- Covers a hopper of inoculant grain on a foundry machine and keeps dust and drips out.
- Hopper: square, 400 x 400 outside, with a level upper edge of 1.9 sheet about 3.4 m above the floor.
- A small handle, 50 x 25 on plan, is fixed on top.
- One person lifts it off with one hand for each filling, wearing gloves.
- No fastening is wanted; its own weight must keep it in place in normal travel.
- The grain must stay dry and free of rust flakes.
- Six are made in a year.

Rust would fall straight into the grain, so I use 304 sheet. At 1.9 mm the lid weighs about 2.7 kg: light for one hand, heavy enough to stay down.

It is one laser-cut blank with two folds. The lid is 410 across the folds and 406 the other way, with two edges turned down to a depth of 20. Inside the folds it leaves about 3 on each side of the hopper, so it drops on without aiming.

I leave the other two edges flat. Four folded edges would need notched corners, which could stay open outside the hopper, and two more bends for little gain. In return only friction keeps the lid from sliding along the folds, and it must be put on squarely.

All edges are broken by 0.3 on both sides, because people grip them.

The part in CadQuery (millimetres):

```python
"""Hopper lid, drawn on its side: its top face lies on y = 0, and the turned-down edges point to +y and run along z."""

import cadquery as cq

T2 = 1.9
BEND_R = 2.5  # inside radius on the brake
EDGE_BREAK = 0.3  # all cut edges are broken at the bench
HOPPER_W = 400

width, depth, length = HOPPER_W + 10, 20, HOPPER_W + 6
t = T2

# A folded U with its back on the x axis
blank = (
    cq.Workplane("XY")
    .polyline([
        (-width / 2, depth),
        (-width / 2, 0),
        (width / 2, 0),
        (width / 2, depth),
        (width / 2 - t, depth),
        (width / 2 - t, t),
        (-width / 2 + t, t),
        (-width / 2 + t, depth),
    ])
    .close()
    .extrude(length)
    .edges("|Z and >>Y[1]").fillet(BEND_R)
    .edges("|Z and <Y").fillet(BEND_R + t)
)

# The rims of both skins, without the short edges across the thickness
result = blank.edges("(<Z or >Z or >Y) exc (|X and >Y)").chamfer(EDGE_BREAK)
```
